The motor shaft of a robot joint has to be hollow: a tube 15 mm across, carrying the arm's leads, turns slowly inside it while the shaft runs at 500 rpm. Take the rear bearing's rear face as zero, forward positive.

Rear bearing: 20 × 32 × 7, at 0 to 7, fixed on the shaft by a 20 mm circlip behind it. Front bearing: 20 × 27 × 4, at 35.9 to 39.9. Rotor hub and cam, both 22 mm in the bore, fill 11 to 31.8 mm. A spring of 40 N, 1.4 mm high, and a 22 mm circlip press them rearward. One key, 3 × 3 × 18, centred at 22 mm, drives both. A ring magnet for the encoder, 18 mm bore and 5 mm long, starts at -8.5; its field must not be short-circuited.

The tube's collar lies at 40.4 and the rear cover at -9.3. Motor torque peaks at 0.9 N m. Quantity: 3,000 yearly.

Torque is small here: 0.9 N m at the key's 11 mm radius is 82 N. The bore and the running fits decide the shape.

A 16 mm bore leaves 0.5 mm round the lead tube and 2 mm of wall under the bearings. The keyway's floor is 9.2 mm from the axis, so 1.2 mm remains there, which is why the key is a small one.

I turn it from stainless 303 tube. It cuts freely and is practically non-magnetic, so it does not bridge the encoder magnet's field. The keyway is milled and both journals are ground in one holding, to run true to each other.

The diameter steps from 20 to 22 mm at the rear bearing, and this step and the circlip fix it. A collar 25 mm across, ending at 11 mm, stops the hub against the spring. The rear end steps down to 18 mm, with a shoulder for the magnet.

CAD program (CadQuery, mm):

```python
"""Hollow shaft. Forward is +z; the rear bearing's rear face, the brief's zero, lies at z = 18.5."""

import cadquery as cq

LEAD_IN = 0.4
FLANGE_BACK_Z = 54.4
GEAR_Z = 44.35  # middle of the cam, which is the wave generator
GENERATOR_H = 11.9
SHAFT_BORE_R, SHAFT_END_Z, SHAFT_END_R = 8, 10, 9
JOURNAL_R = 10.005  # 20 k5, for the 6804 and the 6704
HUB_SEAT_R, HUB_BORE_R = 10.99, 11
SHAFT_COLLAR_R, SHAFT_COLLAR_Z = 12.5, (27.5, 29.5)
REAR_BEARING, REAR_BEARING_Z = (20, 32, 7, 23.8), 18.5  # 6804, fixed
FRONT_BEARING, FRONT_BEARING_Z = (20, 27, 4, 22.4), FLANGE_BACK_Z  # 6704, floating
STACK_SPRING = dict(outside=27.6, bore=23, t=0.3, height=1.4)  # 3.4 high when free: it holds cam and hub against the collar
KEY_W = 3
KEY_LENGTH = 18
KEY_Z = 40.5
KEY_DEPTH = 1.8
REAR_CLIP = dict(groove=19, t=1.2, lug=4, back=2.6, hole=2, gap=3.6)  # DIN 471 20 x 1.2
FRONT_CLIP = dict(groove=21, t=1.2, lug=4.2, back=2.8, hole=2, gap=3.6)  # DIN 471 22 x 1.2
CLIP_PLAY = 0.1
REAR_CLIP_Z = REAR_BEARING_Z - REAR_CLIP["t"]
BORE_CLIP_Z = REAR_BEARING_Z + REAR_BEARING[2]
FRONT_CLIP_Z = GEAR_Z + GENERATOR_H / 2 + STACK_SPRING["height"]
SHAFT_TOP_Z = FRONT_BEARING_Z + FRONT_BEARING[2]
GLUE = 0.02  # a side, in bonded seats
MOTOR_MAGNET, MOTOR_MAGNET_Z = (2 * SHAFT_END_R, 25, 5), SHAFT_END_Z  # 40 mT or more at its sensor


magnet, step_z, edge = SHAFT_END_R - GLUE, MOTOR_MAGNET_Z + MOTOR_MAGNET[2], 0.3
rear, front = REAR_CLIP["groove"] / 2, FRONT_CLIP["groove"] / 2
rear_z, front_low, front_high = REAR_CLIP_Z - CLIP_PLAY, FRONT_CLIP_Z - CLIP_PLAY, FRONT_CLIP_Z + FRONT_CLIP["t"]
shaft = (
    cq.Workplane("XZ")
    .polyline([
        (SHAFT_BORE_R + edge, SHAFT_END_Z), (magnet - edge, SHAFT_END_Z), (magnet, SHAFT_END_Z + edge), (magnet, step_z), (JOURNAL_R - 0.2, step_z), (JOURNAL_R, step_z + 0.2),
        (JOURNAL_R, rear_z), (rear, rear_z), (rear, REAR_BEARING_Z), (JOURNAL_R, REAR_BEARING_Z), (JOURNAL_R, BORE_CLIP_Z),
        (HUB_SEAT_R, BORE_CLIP_Z), (HUB_SEAT_R, SHAFT_COLLAR_Z[0]), (SHAFT_COLLAR_R, SHAFT_COLLAR_Z[0]), (SHAFT_COLLAR_R, SHAFT_COLLAR_Z[1]), (HUB_SEAT_R, SHAFT_COLLAR_Z[1]),
        (HUB_SEAT_R, front_low), (front, front_low), (front, front_high), (HUB_SEAT_R, front_high), (HUB_SEAT_R, FRONT_BEARING_Z - edge), (HUB_SEAT_R - edge, FRONT_BEARING_Z),
        (JOURNAL_R, FRONT_BEARING_Z), (JOURNAL_R, SHAFT_TOP_Z - edge), (JOURNAL_R - edge, SHAFT_TOP_Z),
        (SHAFT_BORE_R + LEAD_IN, SHAFT_TOP_Z), (SHAFT_BORE_R, SHAFT_TOP_Z - LEAD_IN), (SHAFT_BORE_R, SHAFT_END_Z + edge),
    ])
    .close()
    .revolve(360, (0, 0), (0, 1))
)
keyway = (
    cq.Workplane("YZ", origin=(HUB_BORE_R - KEY_DEPTH, 0, KEY_Z))
    .slot2D(KEY_LENGTH, KEY_W, 90)
    .extrude(KEY_W)
)

result = shaft.cut(keyway)
```
